Above a cabinet's sliding doors runs an open rail trough. This part is its lid and the visible band over the door slot. Datum: mid-width, rail's front face, mid-thickness of the door hangers' webs; x right, y back, v up, in mm.

- The rail's front lip, 2 thick, ends at v = -3. Its rear wall, y = 49.5 to 54, ends at v = 23.5. A post at x = 0, y = 7 ends there too.
- Door hangers pass through the slot with webs 4.6 thick at v = 0, out to x = ±275. Behind the face each widens to a plate, y = 2.5 to 6.5, v = -3.3 to 14.7, out to x = ±286. They must never be touched.
- Fixing behind: a frame with its back at y = 56 and top at v = 22, M4 at x = ±70 and ±190, v = 16.5.
- Fixing in front: blocks with their face at y = 1.5 and screw holes at x = ±292.5, v = 2.5.
- Everything stays inside a shell with its roof at v = 25.5, its sides at x = ±307 and corner radius 50.
- Objects on the cabinet press down with 50 N.
- 175 a year, and the slot must look even.

I fold it from 1.5 mm aluminium sheet, cut by laser and anodised. The lid stays flat on the rear wall, and the face and four 20 mm tabs are bent down from it.

The face ends at v = 4, which leaves 1.7 mm over the hangers' webs; its back at y = 1.5 leaves 1 mm to their plates. An even slot shouldn't depend on a bend's angle. From x = ±280 outward an ear therefore runs down to the rail's lip at v = -3, so one laser-cut outline sets the slot at 7 mm. The ears are screwed to the blocks and the tabs to the frame.

Counting only the 21 mm high face as a beam, 50 N halfway between post and ear bends it about 0.3 mm. Across the full 560 mm without the post it would be 2.3 mm, so the lid must rest on the post.

The part in FreeCAD (millimetres):

```python
"""Fascia. The upper half of the rail's face, and the lid of its trough; four tabs hook behind the frame, and the ears are screwed to the end blocks."""

import FreeCAD as App
import Part
from FreeCAD import Vector

WIDTH, HEIGHT, CORNER = 620, 424, 53
WALL = 3
FIT = 0.5  # between the shell and what slides into it
INNER_W, INNER_H, INNER_R = WIDTH - 2 * WALL, HEIGHT - 2 * WALL, CORNER - WALL
CHASSIS_W, CHASSIS_H = INNER_W - 2 * FIT, INNER_H - 2 * FIT
CLEAR_M3 = 3.4
CLEAR_M4 = 4.5
RAIL_HALF = 25
RAIL_LIP = -3
FASCIA_LIP = 4
RAIL_DEPTH = 54
RAIL_SCREW_V = 16.5
FASCIA_T, FASCIA_HALF, FASCIA_TAB, FASCIA_TAB_V, FASCIA_XS = 1.5, 255, 20, 11.5, (-190, -70, 70, 190)
EAR_FROM, EAR_SCREW_X, EAR_SCREW_V = 280, 292.5, 2.5
FRAME_T = 2
FRAME_BACK = RAIL_DEPTH + FRAME_T

X, Y, Z = Vector(1, 0, 0), Vector(0, 1, 0), Vector(0, 0, 1)


def outline(corners, u, v):
    """A face through square corners (x, y) or (x, y, radius), with x along u and y along v."""
    points = [u * c[0] + v * c[1] for c in corners]
    bends = []
    for i, corner in enumerate(corners):
        p = points[i]
        if len(corner) == 2:
            bends.append((p,))
            continue
        r = corner[2]
        before = (points[i - 1] - p).normalize()
        after = (points[(i + 1) % len(points)] - p).normalize()
        start, end = p + before * r, p + after * r
        centre = start + after * r
        bends.append((start, centre + (p - centre).normalize() * r, end))
    edges = []
    for i, bend in enumerate(bends):
        if len(bend) == 3:
            edges.append(Part.Arc(*bend).toShape())
        edges.append(Part.LineSegment(bend[-1], bends[(i + 1) % len(bends)][0]).toShape())
    return Part.Face(Part.Wire(edges))


def chassis_outline(edge):
    """What slides into the shell, as x and a height that ends at edge."""
    x, low = CHASSIS_W / 2, edge - CHASSIS_H - FIT
    return outline([(-x, low, INNER_R), (x, low, INNER_R), (x, edge, INNER_R), (-x, edge, INNER_R)], X, Z)


FASCIA_EDGE, FASCIA_WING = FRAME_BACK - FASCIA_T - 1, RAIL_HALF - 2 * FASCIA_T - 0.5


def fascia_face():
    """The band above the slot, as far up as it is flat; an ear closes each end of the slot."""
    depth = Y * FASCIA_T
    band = Part.makeBox(WIDTH, FASCIA_T, FASCIA_WING - RAIL_LIP, Vector(-WIDTH / 2, 0, RAIL_LIP))
    plate = chassis_outline(RAIL_HALF).extrude(depth).common(band)
    low = 2 * RAIL_LIP - FASCIA_LIP
    slot = outline([(-EAR_FROM, low), (EAR_FROM, low), (EAR_FROM, FASCIA_LIP, FASCIA_T), (-EAR_FROM, FASCIA_LIP, FASCIA_T)], X, Z)
    screws = [Part.makeCylinder(CLEAR_M3 / 2, FASCIA_T, Vector(x, 0, EAR_SCREW_V), Y) for x in (-EAR_SCREW_X, EAR_SCREW_X)]
    return plate.cut([slot.extrude(depth)] + screws)


t, top, back = FASCIA_T, RAIL_HALF, FRAME_BACK + FASCIA_T
section = outline([(0, FASCIA_LIP), (t, FASCIA_LIP), (t, top - t, t), (FRAME_BACK, top - t, t), (FRAME_BACK, FASCIA_TAB_V), (back, FASCIA_TAB_V), (back, top, 2 * t), (0, top, 2 * t)], Y, Z)
fascia = section.translated(X * -FASCIA_HALF).extrude(X * (2 * FASCIA_HALF))
fascia = fascia.fuse(fascia_face()).removeSplitter()

# the back edge goes, but for the tabs
waste = Part.makeBox(WIDTH, FASCIA_TAB, 2 * top, Vector(-WIDTH / 2, FASCIA_EDGE, 0))
tabs = [Part.makeBox(FASCIA_TAB, 2 * FASCIA_TAB, 2 * top, Vector(x - FASCIA_TAB / 2, back - FASCIA_TAB, 0)) for x in FASCIA_XS]
fascia = fascia.cut(waste.cut(tabs))

holes = [Part.makeCylinder(CLEAR_M4 / 2, t, Vector(x, FRAME_BACK, RAIL_SCREW_V), Y) for x in FASCIA_XS]
result = fascia.cut(holes).removeSplitter()
Part.show(result)
```
